A wafer robot's shoulder motor hangs through a window in the turret floor and drives the shoulder by a 9 mm belt. To tighten the belt, the motor must move 3 mm in all along the line to the shoulder, on a built robot, by a spanner from the turret's open side. Design what holds it.

Datum: the motor's axis at mid-travel, on the floor's top face. The shoulder lies at x = −75.4, and the open side toward −y. The window is 44 mm along x and 41 along y. The floor has M5 threads at (−26, −29) and (−4, −29). The motor has a 30 mm pilot, 3 high, and two M4 screws on a 46 circle at 45° and 225°; it weighs 0.45 kg. Its pulley spins 6.1 mm above the floor, and the belt keeps within 23 mm of the x axis. Cables rise beyond y = 25. Belt pull is about 45 N plus tension. We need 240 a year.

Height settles this part. The pulley turns 6.1 mm above the floor, so a plate of 5 mm leaves it about 1 mm. The plate lies on the floor and the motor hangs from it through the window.

In 5 mm the two M4 motor screws get only 1.25 diameters of thread. I take 303 stainless for that reason: its threads stand repeated motor changes better than aluminium at this depth. It is milled from flat bar, motor side first, with a 30 mm bore for the pilot.

Two slots of 8.5 × 5.5 mm run along x and give the M5 bolts 3 mm of travel. They lie 29 mm to the open side, so hexagon heads stand clear beside the belt and a spanner reaches them from outside.

The outline laps 6 mm over the window's far end. Toward the cables it stops at 21.5 mm.

The model, in FreeCAD:

```python
"""Motor slide."""

import math
import FreeCAD as App
import Part
from FreeCAD import Vector

UP = Vector(0, 0, 1)
CLEAR = {2.5: 2.9, 3: 3.4, 4: 4.5, 5: 5.5, 6: 6.6, 8: 9}


def polar(radius, angle, centre=(0, 0)):
    return centre[0] + radius * math.cos(math.radians(angle)), centre[1] + radius * math.sin(math.radians(angle))


def bolt_circle(d, count, start=0, centre=(0, 0)):
    return [polar(d / 2, start + 360 * k / count, centre) for k in range(count)]


SERVO_100 = dict(side=40, length=85, flange=5, pilot=30, circle=46, bolt=4, bolts=2, shaft=8, reach=25)
SLACK = 3  # a motor slides so far to tighten its belt


def servo_bolts(servo, turn=0, centre=(0, 0)):
    return bolt_circle(servo["circle"], servo["bolts"], 45 + turn, centre)


MOTOR_SLIDE = [(-28, -30, 5), (-2, -30, 5), (23, -12, 5), (23, 2, 5), (16, 16, 5.5), (-22, 16, 5.5)]
MOTOR_SLIDE_T = 5
MOTOR_SLIDE_BOLTS = [(-26, -29), (-4, -29)]


def tangents(circles):
    """A line wrapped anticlockwise round circles (x, y, r), hollow where r < 0: each circle with the headings in and out."""
    out = [math.atan2(b[1] - a[1], b[0] - a[0]) + math.asin((a[2] - b[2]) / math.dist(a[:2], b[:2])) for a, b in zip(circles, circles[1:] + circles[:1])]
    return [(c, out[k - 1], out[k - 1] + math.copysign((out[k] - out[k - 1]) * math.copysign(1, c[2]) % math.tau, c[2])) for k, c in enumerate(circles)]


def on_round(circle, heading, z=0):
    return Vector(circle[0] + circle[2] * math.sin(heading), circle[1] - circle[2] * math.cos(heading), z)


def wrap(circles, z=0):
    """The face inside that line."""
    arcs = [[on_round(c, h, z) for h in (a, (a + b) / 2, b)] for c, a, b in tangents(circles)]
    edges = [e for arc, after in zip(arcs, arcs[1:] + arcs[:1]) for e in (Part.Arc(*arc).toShape(), Part.LineSegment(arc[2], after[0]).toShape())]
    return Part.Face(Part.Wire(edges))


def slab(circles, z0, z1):
    return wrap(circles, z0).extrude(UP * (z1 - z0))


def drilled(shape, points, d, z, depth):
    """Bores down from a face at z that looks up."""
    for x, y in points:
        shape = shape.cut(Part.makeCylinder(d / 2, depth, Vector(x, y, z - depth)))
    return shape


def seat(shape, points, d, z, depth, lead=0.5):
    """A bore with a lead-in, up from a face at z that looks down."""
    for x, y in points:
        shape = shape.cut(Part.makeCylinder(d / 2, depth, Vector(x, y, z)))
        shape = shape.cut(Part.makeCone(d / 2 + lead, d / 2, lead, Vector(x, y, z)))
    return shape


def slots(shape, points, length, width, z0, z1, turn=0):
    for x, y in points:
        ends = [(*polar(s * (length - width) / 2, turn, (x, y)), width / 2) for s in (-1, 1)]
        shape = shape.cut(slab(ends, z0, z1))
    return shape


t = MOTOR_SLIDE_T
slide = slab(MOTOR_SLIDE, 0, t)
slide = seat(slide, [(0, 0)], SERVO_100["pilot"], 0, t)
slide = drilled(slide, servo_bolts(SERVO_100), SERVO_100["bolt"], t, t)
slide = slots(slide, MOTOR_SLIDE_BOLTS, CLEAR[5] + SLACK, CLEAR[5], 0, t)

result = slide
Part.show(result)
```
